Two of these carry the front of a drone's launch stand outdoors, 4,000 a year, each leaning 30° from upright; someone may stand on it with 300 N, 450 mm above the ground, which puts 290 N on its foot, and on smooth ground the foot can't be counted on to grip. The top meets the upright side of a centre post, and the leg's axis crosses that face 841 mm above the ground; from there, M5 bolts in 8 mm sleeves cross the leg from front to back at 33 mm to the two top plates, at 140 mm to the rear one alone, and at 197 and 227 mm to plates that carry an arm. All plates lie on faces 20 mm apart, and a foot with a head 3 mm thick closes the lower end.

The plates set the leg's depth at 20 mm, so I take stock square tube of 20 x 20 x 1.5 mm in 6063-T6. It is sawn, drilled and powder-coated, with no welding.

If the foot slides freely, its 290 N acts 405 mm out from the bolt at 140 mm, and the boot 156 mm out. The leg bends there with 290 N x 405 mm - 300 N x 156 mm = 71 N m. The bolt holes sit in the side walls near the neutral axis, so with the rounded corners about 595 mm³ remain. The stress is 119 MPa, against about 170 MPa at yield.

The upper end is cut at 30° to the axis so that it lies flat against the post. The lower end is square for the plugged foot, and the length along the axis is 963 mm. Four holes of 8.2 mm let the sleeves pass right through, so the bolts clamp plate to plate, or at 140 mm head to rear plate, and can't squash the tube. The leg has no other hole: nothing else on the stand bolts to it, and an empty hole would let rain into a tube that the foot closes.

CAD program (OpenSCAD, mm):

```openscad
// Leg, drawn upside down: its axis crosses the post's face at the origin, and Z runs down the leg to the foot.

$fn = 96;

TUBE = 20;
TUBE_WALL = 1.5;
TUBE_R = 2;
APEX_Z = 841;
LEG_ANGLE = 30;
// along the leg
LEG_BOLT = 33;
BRACE_BOLT = 140;
LEG_NODE = 233;
GUSSET_LEG_BOLTS = [36, 6];
SPACER_HOLE = 8.2;
PLUG_HEAD = 3;

// The length of a sloping tube whose plug stands on the floor.
function to_floor(height, size, slope) =
    let (edge = PLUG_HEAD * 0.4)
    (height - (size / 2 - edge) * cos(slope) - edge) / sin(slope) - PLUG_HEAD + edge;

module rounded_square(size, r) {
    offset(r = r)
        square(size - 2 * r, center = true);
}

// A square tube along Z: its first cut's mitre, and holes [z, diameter] along Y.
module tube(length, size = TUBE, start = 0, through = []) {
    difference() {
        translate([0, 0, -size])
            linear_extrude(length + size)
                difference() {
                    rounded_square(size, TUBE_R);
                    rounded_square(size - 2 * TUBE_WALL, TUBE_R - TUBE_WALL);
                }

        rotate([0, -start, 0])
            translate([-2 * size, -size, -2 * size])
                cube([4 * size, 2 * size, 2 * size]);

        for (hole = through)
            translate([0, 0, hole[0]])
                rotate([90, 0, 0])
                    cylinder(d = hole[1], h = 2 * size, center = true);
    }
}

function sleeved(places) = [for (z = places) [z, SPACER_HOLE]];

tube(
    to_floor(APEX_Z, TUBE, 90 - LEG_ANGLE),
    start = 90 - LEG_ANGLE,
    through = sleeved([LEG_BOLT, BRACE_BOLT, for (s = GUSSET_LEG_BOLTS) LEG_NODE - s])
);
```
